This is the front strip of a dresser's cupboard floor. Measure from the face of the front frame and from the ground.

- The bottom rail's rear face is at 22 mm and its top at 100 mm. The floor finishes flush with that top.
- The middle strip meets this one at 185 mm.
- The end panels swell front to back like the floor. Their inner faces are 2,036 mm apart, each with a housing 6 mm deep and 22.2 mm high from 78 mm up. One 4 by 50 screw comes through the 16 mm left behind each housing, 100 mm from the face.
- Two bearers, 78 mm high, stand 332 mm either side of centre and run from front to back. Each takes a 4 by 60 screw at 100 mm. The floor is fixed to them at 275 mm.

The floor carries 400 N, and a single pot may weigh 10 kg. Room humidity runs from 45 to 65 %. We need 40 a year.

A planed pine board does this, 163 wide, 22 thick and 2,048 long, so that it fills both housings. The grain runs along its length. A 10 kg pot midway between the bearers bends this strip alone by about 0.4 mm.

Across the grain pine moves about 1.1 % over this humidity range. From the firm fixing at 275 to the screw at 100 that is 175 mm, or about 2 mm of travel. A round hole would hold the wood there and invite a split, so each bearer screw gets a countersunk slot running front to back, with 4 mm of travel either way.

The end panels move along with the floor, so their screws need only plain pilots, 2.8 mm in diameter and 35 deep, in the middle of the thickness.

The board is crosscut, then routed for the slots and drilled in its ends. The long edges stay square for gluing.

The part in CadQuery (millimetres):

```python
"""Floor front. y = 0 is the face of the front frame; z = 0 is the board's underside, 78 mm above the ground."""

import cadquery as cq


def span(centre, size):
    return centre - size / 2, centre + size / 2


def row(count, pitch):
    return [(k - (count - 1) / 2) * pitch for k in range(count)]


T = 22  # thickness of this board, the front frame and the end panels
HOUSING = 6
SCREW = (4, 40)
PILOT, CLEAR = {4.5: 3, 4: 2.8, 3.5: 2.5, 3: 2, 2.5: 1.8}, {4.5: 5, 4: 4.5, 3: 3.5, 2.5: 2.8}
SLOT = 8  # room for a screw where the wood moves
WIDTH = 2080
DEPTH = 550
INNER = WIDTH / 2 - T
HOUSED = span(0, 2 * (INNER + HOUSING))
SEAM_Y, FLOOR_SCREW_Y = span(DEPTH / 2, 180), [DEPTH / 2 + y for y in row(3, 175)]  # three boards to a panel, a screw to a board
FLOOR_SCREW = (4, 50)
STILE_W = 70
POST_W = 52
OPEN_W = WIDTH - 2 * STILE_W
DOOR_PITCH = (OPEN_W + POST_W) / 3
POST_X = row(2, DOOR_PITCH)


def pilot(x, y, screw, through):
    """Pilot hole running inwards from the end of the board at x."""
    depth = screw[1] - through + 1
    return (
        cq.Workplane("YZ", origin=(x, y, T / 2))
        .circle(PILOT[screw[0]] / 2)
        .extrude(depth if x < 0 else -depth)
    )


def screw_slots(board, points):
    """Countersunk slots along y, in which a screw follows the wood's movement."""
    d = SCREW[0]
    slots = cq.Workplane("XY").pushPoints(points).slot2D(SLOT + CLEAR[d], CLEAR[d], 90).extrude(T)
    return (
        board.cut(slots)
        .faces(">Z")
        .edges("not (<X or >X or <Y or >Y)")
        .chamfer(d - CLEAR[d] / 2)
    )


y = FLOOR_SCREW_Y[0]

piece = cq.Workplane("XY", origin=(HOUSED[0], T, 0)).box(
    HOUSED[1] - HOUSED[0], SEAM_Y[0] - T, T, centered=False
)
piece = screw_slots(piece, [(x, y) for x in POST_X])
for x in HOUSED:
    piece = piece.cut(pilot(x, y, FLOOR_SCREW, T - HOUSING))

result = piece
```
